Please design the top cover of a toy quadcopter that also flies upside down. It closes the body and holds the four motors down. Heights are from the floor; distances are from the craft's centre along its diagonal arms.

The underside meets it at 27.5 mm. Screws of 1.4 mm come up through it: 6 mm long from a seat at 25.4 mm, 33.5 mm out; and 10 mm long from a seat at 19.5 mm, 71.5 mm out, where the underside's floor is at 23.8 mm.

The motors stand 65 mm out: 7 mm cans ending at 38.2 mm, with a 2.6 mm nose to 38.9 mm and a 1 mm shaft. Propeller hubs, 3.8 mm across, start at 40.5 mm and may sink by 0.2 mm. In the middle, an aerial wire rises to 37.4 mm.

A propeller may be pulled upward with 3 N. Each motor makes 2.6 W of heat at full throttle. The pilot must tell this side from the black underside. Dry use; 50,000 a year.

The 3 N pull has to end in this cover, so each motor gets a turret 10 mm across with a lid 1.1 mm thick over the can. Four windows let air reach the motor and leave four bridges in the lid. Each carries 0.75 N on a neck 2.4 mm wide: with a 1.4 mm lever, about 2.2 MPa.

The windows run out through the turret's top, so the mould forms them without side slides. The collar ends at 39.8 mm, which leaves the hub 0.5 mm when it sinks.

ABS, injection moulded with a 0.9 mm wall, keeps the cover light and takes paint; red sets it off from the underside. The bosses 71.5 mm out reach down to the underside's floor, so the long screws reach 5.7 mm into them, points included. A dome over the centre makes room for the aerial. Raised stripes and panels, 0.3 mm high, decorate the arms and body.

The part in build123d (millimetres):

```python
"""Upper shell."""

import functools
import math
from build123d import *

ARM = 65
ARM_ANGLES = (45, 135, 225, 315)
SEAM = 27.5
WALL, UPPER_WALL = 1, 0.9
DRAFT, PIN_DRAFT = 1, 0.6
END_RIM = ((18.1, 18.1), (23, 13.8), (30, 9.8), (40, 6.8), (50, 5.6), (61, 5.3))
SIDE_RIM = ((16.1, 16.1), (20, 12.4), (26, 8.7), (35, 6.1), (45, 5.4), (61, 5.2))
DECK_TOP, DECK_RADIUS = 34.9, 360
BEVEL = ((27.7, -0.55), (32, 3), (36.3, 7.3))  # height, how far it lies inside the rim
BEVEL_SECANT = 1.35
DOME_TOP, DOME_LONG, DOME_ROUND, DOME_FOOT = 39.6, 32.8, 26.5, 33.8
RELIEF, GROOVE = 0.3, 0.6
STRIPE = ((26, 0), (27.8, 1.2), (46, 1.2), (49.5, 4.6), (54.5, 4.6), (51, 0))
ARROW = ((51.8, 0), (53.6, 2.2), (58.5, 2.2), (58.5, 0))
DIMPLE_AT, DIMPLE_D = 48.2, 0.8
SIDE_SCALES = ((27.6, 2.3), (35, 2), (41, 1.8), (45.6, 1.8), (47.2, 3.8), (42.3, 4.1), (36.3, 4.6), (31.5, 5.7), (28, 5))
END_SCALES = ((28.2, 2.4), (35, 2), (41, 1.8), (45.6, 1.8), (47.4, 4.1), (42.5, 4.5), (36.5, 5.4), (31.3, 6.5), (26.8, 7.6))
SIDE_CUTS = (((29.7, 3), (31.2, 4.9)), ((35, 2.7), (35.8, 3.9)), ((41.3, 2.5), (41.9, 3.4)))  # the grooves between the scales, from end to end
END_CUTS = (((30.2, 3), (31.2, 5.7)), ((35.4, 2.7), (36.2, 4.7)), ((41.4, 2.5), (42.2, 3.8)))
PANEL_END, PANEL_ACROSS, PANEL_WIDE, PANEL_WAIST = 23.2, -2, 7.6, 20.5
VENTS = ((19.6, 3.3, 3.9), (20.1, 0.7, 2.9))  # along the arm, across it, length
VENT_W = 1
DOME_BAND = ((12.8, 0), (9, 4.3), (0, 4.4), (-12, 3.8), (-18.6, 2.8), (-18.6, 0))
DOME_LEAF = ((9.2, 5.7), (-6, 5.9), (-12.4, 9), (-1, 11.2), (5.5, 10.4))
ARM_RIBS, RIB_T, UPPER_RIB_FOOT = (47, 52.5), 1.2, 29.2
POD_R, SHOULDER, SHOULDER_R, POD_BULGE = 8.5, 35.8, 7.4, 8.25
TURRET_R, TURRET_TOP, COLLAR_R, COLLAR_TOP, COLLAR_BORE = 5, 39.3, 3.1, 39.8, 2.1
WINDOW_W, WINDOW_FROM = 3.4, 3.2
POD_RIB_AT, POD_RIB_R, POD_RIB_H, POD_RIB_LEAN = 7.3, 1.75, 8, 4
BEAD_AT, BEAD_R, BEAD_H = 7.9, 1.55, 0.9
POD_FOOT = 22.8
PILOT_D = 1.1
POD_SCREW = 10
ARM_SCREW = 6
BOSS_D = 3
LEAD_IN = 0.2
ARM_SCREW_AT = 33.5
ARM_SCREW_SEAT = 25.4
POD_SCREW_AT = 6.5
MOTOR_D = 7
MOTOR_TOP = 38.2
MOTOR_PLAY = 0.1
YOKE_SEAT_T = 1.8
LEG_TOP = POD_FOOT - YOKE_SEAT_T
EYE_FLOOR = 1.5
POD_SCREW_SEAT = LEG_TOP - EYE_FLOOR
BAYS = ((0, END_RIM), (90, SIDE_RIM), (180, END_RIM), (270, SIDE_RIM))
UP = (Align.CENTER, Align.CENTER, Align.MIN)


def polar(radius, angle):
    return radius * math.cos(math.radians(angle)), radius * math.sin(math.radians(angle))


def on_arms(along=0, z=0):
    """A place on each arm, with +X outward."""
    return [Rot(0, 0, angle) * Pos(along, 0, z) for angle in ARM_ANGLES]


def beside_arms(bay_angle):
    """The two arms of a bay as planes with +X outward and +Y toward the bay."""
    return [Plane(origin=(0, 0, 0), x_dir=(*polar(1, bay_angle + side * 45), 0), z_dir=(0, 0, -side)) for side in (1, -1)]


def both_sides(half):
    """An outline from its half on +Y."""
    return [*half, *[(x, -y) for x, y in reversed(half) if y]]


def upright(sketch, z0=0, z1=60):
    with BuildPart() as prism:
        extrude(sketch.moved(Pos(0, 0, z0)), z1 - z0, dir=(0, 0, 1))
    return prism.part


def rim_curve(bay_angle, rows, inset, z):
    """The hollow curve from one arm to the next."""
    half = [Vector(along + across, along - across) / math.sqrt(2) for along, across in rows]
    points = [Vector(p.X, -p.Y) for p in half[:0:-1]] + half
    steps = [0]
    for a, b in zip(points, points[1:]):
        steps.append(steps[-1] + (b - a).length)
    rim = Edge.make_spline(points, parameters=steps)
    inside = [p + rim.tangent_at(p).cross(Vector(0, 0, -1)) * inset + Vector(0, 0, z) for p in points]
    return Edge.make_spline([p.rotate(Axis.Z, bay_angle) for p in inside], parameters=steps)


def plan(inset, z):
    """The X outline of the body."""
    curves = [rim_curve(angle, rows, inset, z) for angle, rows in BAYS]
    ends = [Edge.make_line(a @ 1, b @ 0) for a, b in zip(curves, curves[1:] + curves[:1])]
    return Face(Wire([edge for pair in zip(curves, ends) for edge in pair]))


def bevel(bay_angle, rows, depth):
    """What the broad bevel of one bay takes off the deck."""
    sections = []
    for z, inset in BEVEL:
        curve = rim_curve(bay_angle, rows, inset + depth * BEVEL_SECANT, z)
        far = Vector(*polar(ARM, bay_angle), z)
        sections.append(Wire([curve, Edge.make_line(curve @ 1, far), Edge.make_line(far, curve @ 0)]))
    return Solid.make_loft(sections)


@functools.cache
def dome(depth):
    with BuildPart() as cap:
        with BuildSketch(Plane.XZ):
            with Locations((0, DOME_TOP - DOME_ROUND)):
                Ellipse(DOME_LONG - depth, DOME_ROUND - depth)
            split(bisect_by=Plane.XZ.offset(DOME_ROUND - DOME_TOP))
        revolve(axis=Axis((0, 0, DOME_TOP - DOME_ROUND), (1, 0, 0)))
        split(bisect_by=Plane.XY.offset(DOME_FOOT - depth))
    return cap.part


@functools.cache
def deck(depth):
    """Body and arms above the seam, so far under their skin."""
    radius = DECK_RADIUS - depth
    with BuildPart() as body:
        with BuildSketch(Plane.XZ):
            with BuildLine():
                top, edge = (0, DECK_TOP - depth), (ARM, DECK_TOP - DECK_RADIUS + math.sqrt(radius ** 2 - ARM ** 2))
                RadiusArc(top, edge, radius)
                Polyline(edge, (ARM, SEAM - 1), (0, SEAM - 1), top)
            make_face()
        revolve()
        extrude(plan(depth, SEAM), DOME_TOP - SEAM, dir=(0, 0, 1), mode=Mode.INTERSECT)
        for angle, rows in BAYS:
            add(bevel(angle, rows, depth), mode=Mode.SUBTRACT)
    return body.part


def pod_barrel(depth):
    """The red half of a pod, up to its shoulder."""
    with BuildPart() as barrel:
        with BuildSketch(Plane.XZ) as side:
            with BuildLine():
                foot, top = (POD_R - depth, SEAM), (SHOULDER_R - depth, SHOULDER - depth)
                ThreePointArc(foot, (POD_BULGE - depth, (SEAM + SHOULDER - depth) / 2), top)
                Polyline(top, (0, top[1]), (0, SEAM), foot)
            make_face()
            fillet(side.vertices().group_by(Axis.Y)[-1].sort_by(Axis.X)[-1], 0.4)
        revolve()
    return barrel.part


def pod_cap():
    """Barrel, outer rib, and the turret with four windows that holds the motor down."""
    with BuildPart() as rib:
        add(boss(POD_RIB_H, -1, 2 * POD_RIB_R - 0.3))
        fillet(rib.edges().sort_by(Axis.Z)[-1], 0.9)
    with BuildPart() as cap:
        add(pod_barrel(0))
        with BuildSketch(Plane.XZ) as side:
            Polygon((0, SHOULDER), (TURRET_R, SHOULDER), (TURRET_R - 0.1, TURRET_TOP), (COLLAR_R, TURRET_TOP),
                    (COLLAR_R - 0.2, COLLAR_TOP), (0, COLLAR_TOP), align=None)
            fillet(side.vertices().sort_by_distance((TURRET_R, TURRET_TOP, 0))[0], 0.5)
        revolve()
        with BuildSketch(Plane.XY.offset(SHOULDER)):
            with PolarLocations(WINDOW_FROM, 4):
                RectangleRounded(TURRET_R, WINDOW_W, 0.5, align=(Align.MIN, Align.CENTER))
        extrude(amount=COLLAR_TOP - SHOULDER, taper=-DRAFT, mode=Mode.SUBTRACT)
        with Locations(Pos(POD_RIB_AT, 0, SEAM) * Rot(0, -POD_RIB_LEAN, 0) * Rot(0, 0, 180)):
            add(rib.part)
        split(bisect_by=Plane.XY.offset(SEAM))
        with Locations((BEAD_AT, 0, SEAM)):
            Cone(BEAD_R, BEAD_R - 0.2, BEAD_H, align=UP)
    return cap.part


def turret_room():
    with BuildPart() as room:
        with BuildSketch(Plane.XZ):
            r, mouth = (MOTOR_D + MOTOR_PLAY) / 2, SHOULDER - UPPER_WALL
            Polygon((0, mouth - 1), (r + 0.4, mouth - 1), (r + 0.4, mouth), (r, mouth + 0.4), (r, MOTOR_TOP), (COLLAR_BORE, MOTOR_TOP),
                    (COLLAR_BORE, COLLAR_TOP), (0, COLLAR_TOP), align=None)
        revolve()
    return room.part


@functools.cache
def upper_body(depth):
    """Deck, dome and barrels as one solid, so far under their skin."""
    with BuildPart() as body:
        add(deck(depth))
        add(dome(depth))
        with Locations(*on_arms(ARM)):
            add(pod_barrel(depth))
    return body.part


def deck_pattern():
    """The raised stripes, scales and side panels, seen from above."""
    with BuildSketch() as pattern:
        with Locations(*on_arms()):
            Polygon(*both_sides(STRIPE)[::-1], align=None)
            Polygon(*both_sides(ARROW)[::-1], align=None)
        with Locations(*on_arms(DIMPLE_AT)):
            Circle(DIMPLE_D / 2, mode=Mode.SUBTRACT)
        for angle, rows in BAYS:
            arms = beside_arms(angle)
            for arm in arms:
                scales, cuts = (END_SCALES, END_CUTS) if rows is END_RIM else (SIDE_SCALES, SIDE_CUTS)
                add(Face(Wire.make_polygon([arm.from_local_coords(p) for p in scales])))
                for start, end in ([arm.from_local_coords(p) for p in cut] for cut in cuts):
                    SlotCenterPoint((start + end) / 2, end, GROOVE, mode=Mode.SUBTRACT)
            if rows is SIDE_RIM:
                corners = ((PANEL_END, PANEL_WIDE), (PANEL_END, PANEL_ACROSS), (PANEL_END / 2, PANEL_ACROSS))
                left, right = ([arm.from_local_coords(p) for p in corners] for arm in arms)
                with BuildLine():
                    Polyline(*left, *right[::-1])
                    ThreePointArc(right[0], polar(PANEL_WAIST, angle), left[0])
                make_face()
    return pattern.sketch


def leaf_grooves():
    """The two long outlines on the dome, seen from above."""
    with BuildSketch() as grooves:
        with BuildLine():
            front, inner, rear, outer, shoulder = DOME_LEAF
            Line(front, inner)
            TangentArc(inner, rear, tangent=Vector(inner) - Vector(front))
            flank = ThreePointArc(rear, outer, shoulder)
            TangentArc(shoulder, front, tangent=flank % 1)
        make_face()
        fillet([grooves.vertices().sort_by(Axis.X)[end] for end in (0, -1)], GROOVE + 0.2)
        add(offset(grooves.sketch, -GROOVE, mode=Mode.PRIVATE), mode=Mode.SUBTRACT)
        mirror(about=Plane.XZ)
    return grooves.sketch


def boss(z0, z1, d=BOSS_D):
    """A drafted post that is d across at z0, its free end."""
    with BuildPart() as post:
        root = d / 2 + abs(z1 - z0) * math.tan(math.radians(DRAFT))
        with Locations((0, 0, min(z0, z1))):
            Cone(*((d / 2, root) if z0 < z1 else (root, d / 2)), abs(z1 - z0), align=UP)
    return post.part


def pilot(mouth, end):
    """The cored hole for a thread-forming screw, with its lead-in."""
    way, taper = math.copysign(LEAD_IN, end - mouth), abs(end - mouth) / 2 * math.tan(math.radians(PIN_DRAFT))
    with BuildPart() as hole:
        with BuildSketch(Plane.XZ):
            with BuildLine():
                Polyline((0, mouth), (PILOT_D / 2 + LEAD_IN, mouth), (PILOT_D / 2 + taper, mouth + way), (PILOT_D / 2 - taper, end), (0, end), close=True)
            make_face()
        revolve()
    return hole.part


def cross_rib(z0, z1):
    """A drafted rib across an arm, thinnest at z0."""
    with BuildPart() as rib:
        with BuildSketch(Plane.XZ):
            with BuildLine():
                root = RIB_T / 2 + abs(z1 - z0) * math.tan(math.radians(DRAFT))
                Polyline((-RIB_T / 2, z0), (RIB_T / 2, z0), (root, z1), (-root, z1), close=True)
            make_face()
        extrude(amount=POD_R, both=True)
    return rib.part


pod_boss = boss(POD_FOOT + WALL, SHOULDER)
with BuildPart() as inside:
    with Locations(*on_arms(ARM_SCREW_AT)):
        add(boss(SEAM, DECK_TOP))
    with Locations(*on_arms(ARM + POD_SCREW_AT)):
        add(pod_boss)
    for along in ARM_RIBS:
        with Locations(*on_arms(along)):
            add(cross_rib(UPPER_RIB_FOOT, DECK_TOP))
with BuildPart() as shell:
    add(deck(0))
    add(deck(-RELIEF) & upright(deck_pattern(), SEAM + 1))
    add(dome(0))
    with BuildSketch(mode=Mode.PRIVATE) as band:
        Polygon(*both_sides(DOME_BAND), align=None)
    add(dome(-RELIEF - 0.1) & upright(band.sketch))
    add(upright(leaf_grooves(), DECK_TOP + RELIEF) - dome(RELIEF - 0.05), mode=Mode.SUBTRACT)
    with Locations(*on_arms(ARM)):
        add(pod_cap())
    add(upper_body(UPPER_WALL) - inside.part, mode=Mode.SUBTRACT)
    with Locations(*on_arms(ARM)):
        add(turret_room(), mode=Mode.SUBTRACT)
    with Locations(*on_arms(ARM + POD_SCREW_AT)):
        add(pod_boss.split(Plane.XY.offset(SEAM), Keep.BOTTOM))
        add(pilot(POD_FOOT + WALL, POD_SCREW_SEAT + POD_SCREW + 1), mode=Mode.SUBTRACT)
    with Locations(*on_arms(ARM_SCREW_AT)):
        add(pilot(SEAM, ARM_SCREW_SEAT + ARM_SCREW + 1), mode=Mode.SUBTRACT)
    with BuildSketch(Plane.XY.offset(SEAM)):
        for angle in (90, 270):
            for side in (1, -1):
                for along, across, length in VENTS:
                    with Locations(Rot(0, 0, angle + side * 45) * Pos(along, -side * across)):
                        SlotOverall(length, VENT_W)
    extrude(amount=DOME_TOP - SEAM, mode=Mode.SUBTRACT)

result = shell.part
```
